Every leg of our TV cabinet ends in a gold foot, four to a cabinet, 6,000 a year. It should look like a metal ferrule with a clear edge at its top.

Heights are from the floor. The leg's end is a square spigot, 41.95 mm across at 49 mm, narrowing by 3.5 degrees on each face down to its tip at 4.7 mm. A 20 mm hole for the bolt runs up its middle from the tip. Above 49 mm the leg steps out to 50.1 mm square. Under the foot goes a felt ring, 36 mm outside, 22 inside and 2 thick.

The bolt that holds the leg is put in from below after the foot is on. Its head is 19 mm across, and the key follows it.

A loaded cabinet rocking on two legs puts 900 N on one foot. People also kick it, with up to 200 N. It is used on dry indoor floors, and it mustn't exceed 60 mm square.

At 6,000 a year a moulded cap is cheap, and paint gives the gold. I choose ABS, which moulds cleanly and takes paint well.

The socket follows the spigot's 3.5 degree taper with 0.2 mm on each face for glue. The outside tapers by 5 degrees, from 49 mm to 41 at the sole. Both tapers serve as draft, and the wall runs from about 2.3 mm at the bottom to 3.4 near the top.

The weight shouldn't hang on the glue. Inside the 2.2 mm sole, a raised land, 32 mm across and 0.5 high, meets the leg's tip. It lies over the felt ring, so the load goes straight down: 900 N on about 424 mm² is 2.1 MPa.

A 22 mm hole through the sole passes the 19 mm bolt head and matches the felt's bore.

The clear edge is a lip 56 mm square and 3 high, which stands out about 3 mm from the leg all round. Its upper edge is rounded to 1.2 mm.

The model, in CadQuery:

```python
"""Foot cap."""

from math import radians, tan
import cadquery as cq

EASE = 1.5  # radius on the upright corners of the foot and its lip
LEG_SQ = 56
LEG_TAPER = 3.5
CAP_FOOT, CAP_H, CAP_TAPER = 41, 49, 5
LIP_H, LIP_R, LIP_DRAFT = 3, 1.2, 2
CAP_WALL = 2.2
CAP_FILLET = 0.7
LAND_D, LAND_H = 32, 0.5  # the leg's tip bears on this in the cap
GLIDE_BORE = 22
GLIDE_T = 2
CAP_TOP = CAP_FOOT + 2 * (CAP_H - GLIDE_T) * tan(radians(CAP_TAPER))
SOCKET = CAP_FOOT - 2 * CAP_WALL + 2 * (CAP_H - GLIDE_T) * tan(radians(LEG_TAPER))


def square_taper(side, z, height, angle):
    """A square of that side at z, which narrows downward at that angle."""
    return cq.Workplane("XY").workplane(offset=z).rect(side, side).extrude(-height, taper=angle)


def cap_socket():
    land = cq.Solid.makeCone(
        LAND_D / 2 + 2 * LAND_H, LAND_D / 2, LAND_H, pnt=cq.Vector(0, 0, GLIDE_T + CAP_WALL)
    )
    # the bolt and its key pass through the sole
    bore = (
        cq.Workplane("XY")
        .workplane(offset=GLIDE_T)
        .circle(GLIDE_BORE / 2)
        .extrude(CAP_WALL + LAND_H)
    )
    return (
        square_taper(SOCKET, CAP_H, CAP_H - GLIDE_T - CAP_WALL, LEG_TAPER)
        .edges("not >Z")
        .fillet(CAP_FILLET)
        .cut(cq.Workplane(obj=land))
        .union(bore)
    )


lip = (
    cq.Workplane("XY")
    .workplane(offset=CAP_H - LIP_H)
    .placeSketch(cq.Sketch().rect(LEG_SQ, LEG_SQ).vertices().fillet(EASE))
    .extrude(LIP_H, taper=LIP_DRAFT)
)

# the corner under the lip, inside its outer edge
inside = LEG_SQ / 2 - 2
under_lip = cq.selectors.BoxSelector(
    (-inside, -inside, CAP_H - LIP_H - 0.1), (inside, inside, CAP_H - LIP_H + 0.1)
)

cap = (
    square_taper(CAP_TOP, CAP_H, CAP_H - GLIDE_T, CAP_TAPER)
    .edges("not #Z")
    .fillet(EASE)
    .union(lip)
    .edges(">Z")
    .fillet(LIP_R)
    .edges(under_lip)
    .fillet(CAP_FILLET)
    .cut(cap_socket())
)

result = cap
```
